We need the front edge of a rangetop's deck: the strip a cook leans on, with 300 N downward. It also carries the front of the cooking well.

Take y = 0 at the control panel's face (back positive), z = 0 at the platform, x = 0 in the middle. The deck is at z = 200, and the kitchen units are 762 mm apart.

The panel offers a flange, underside at z = 153, from y = -13 to 0 within x = ±351, and two ears with tops at z = 199, y = 0 to 1, x = ±353 to ±376.5. Side panels have outer faces at x = ±376.5; behind y = 48.2 their own flanges form the deck outside x = ±352.5. Their tabs, tops at z = 190, take tapping screws at x = ±342, y = 60.5.

The well's front wall is at y = 50. A pan rim rests at z = 191 and is screwed down at x = ±125 and ±342, y = 60.5. Grate feet press there with 110 N each. Spills, heat, dark metallic look; 4,000 a year.

One folded strip can be deck, front edge and ledge at once. I make it from 1 mm type 430 stainless, laser cut, brake bent and blackened.

From the ledge at z = 191 it steps up to the deck, runs forward to y = -30, drops 48 mm and turns back as a lip. The lip hooks under the panel's flange, so the front needs no visible screw. The deck rests on the panel's ears. Between them, the front wall alone takes the leaning cook: 300 x 730 / 4 / (48² / 6) = 143 MPa, and the deck and lip bring that down.

The ends fold down outside the side panels and make the width 756 mm, 3 mm clear of each unit. Behind y = 48, step and ledge are cut back to x = ±352 to pass between the side panels.

The ledge is 18 mm wide. Its outer holes are 4.8 mm, since those screws bite in the tabs below; the inner two are 3.2 mm pilots that hold the pan itself.

The model, in CadQuery:

```python
"""Bullnose."""

import cadquery as cq

T = 1  # sheet; every inside bend radius is one thickness
WIDTH = 756
DECK = 200
REAR = 646
NOSE, NOSE_Z = 30, 152  # bullnose: overhang, underside
WELL_X, WELL_FRONT = 352.5, 50  # the opening that takes pan and grates
LEDGE = 18
LEDGE_Z = 191
CLEAR = 4.8
PILOT = 3.2
CORNER_X, LEDGE_X, LEDGE_Y = WELL_X - 10.5, 125, WELL_FRONT + 10.5
CORNER_SCREWS = [(s * CORNER_X, LEDGE_Y) for s in (-1, 1)]
LEDGE_SCREWS = [(s * LEDGE_X, LEDGE_Y) for s in (-1, 1)]


def holes(z, points, d):
    """Round punches through the sheet that lies at the level z."""
    return (
        cq.Workplane("XY", origin=(0, 0, z - 2.5 * T))
        .pushPoints(points)
        .circle(d / 2)
        .extrude(5 * T)
    )


# ledge, step, deck, nose and bottom flange, folded from one sheet
section = (
    cq.Workplane("YZ", origin=(-WIDTH / 2, 0, 0))
    .moveTo(WELL_FRONT + LEDGE, LEDGE_Z)
    .lineTo(WELL_FRONT + T, LEDGE_Z)
    .tangentArcPoint((-T, T))
    .lineTo(WELL_FRONT, DECK - 2 * T)
    .tangentArcPoint((-2 * T, 2 * T))
    .lineTo(-NOSE + 2 * T, DECK)
    .tangentArcPoint((-2 * T, -2 * T))
    .lineTo(-NOSE, NOSE_Z + 2 * T)
    .tangentArcPoint((2 * T, -2 * T))
    .lineTo(-1.2, NOSE_Z)
    .lineTo(-1.2, NOSE_Z + T)
    .lineTo(-NOSE + 2 * T, NOSE_Z + T)
    .tangentArcPoint((-T, T))
    .lineTo(-NOSE + T, DECK - 2 * T)
    .tangentArcPoint((T, T))
    .lineTo(WELL_FRONT - 2 * T, DECK - T)
    .tangentArcPoint((T, -T))
    .lineTo(WELL_FRONT - T, LEDGE_Z + T)
    .tangentArcPoint((2 * T, -2 * T))
    .lineTo(WELL_FRONT + LEDGE, LEDGE_Z - T)
    .close()
    .extrude(WIDTH)
)

reliefs = (  # open corner reliefs
    cq.Workplane("XY", origin=(0, 0, DECK - 2 * T))
    .pushPoints([(-WIDTH / 2, 0), (WIDTH / 2, 0)])
    .box(4 * T, 4 * REAR, 3 * T, centered=(True, True, False))
)

# ends that fold down from the top
x, z0 = WIDTH / 2, NOSE_Z + 1.3
ends = (
    cq.Workplane("XZ", origin=(0, WELL_FRONT - 2 * T, 0))
    .moveTo(x, z0)
    .lineTo(x, DECK - 2 * T)
    .tangentArcPoint((-2 * T, 2 * T))
    .lineTo(-x + 2 * T, DECK)
    .tangentArcPoint((-2 * T, -2 * T))
    .lineTo(-x, z0)
    .lineTo(-x + T, z0)
    .lineTo(-x + T, DECK - 2 * T)
    .tangentArcPoint((T, T))
    .lineTo(x - 2 * T, DECK - T)
    .tangentArcPoint((T, -T))
    .lineTo(x - T, z0)
    .close()
    .extrude(WELL_FRONT + NOSE - 4 * T)
)

# step and ledge lie between the side panels
side_gaps = (
    cq.Workplane("XY", origin=(0, 0, DECK))
    .pushPoints([(s * (WELL_X + 29.5), WELL_FRONT - 2 * T + 30) for s in (-1, 1)])
    .box(60, 60, 60)
)

result = (
    section.cut(reliefs)
    .union(ends)
    .cut(side_gaps)
    .cut(holes(LEDGE_Z, CORNER_SCREWS, CLEAR))
    .cut(holes(LEDGE_Z, LEDGE_SCREWS, PILOT))
)
```
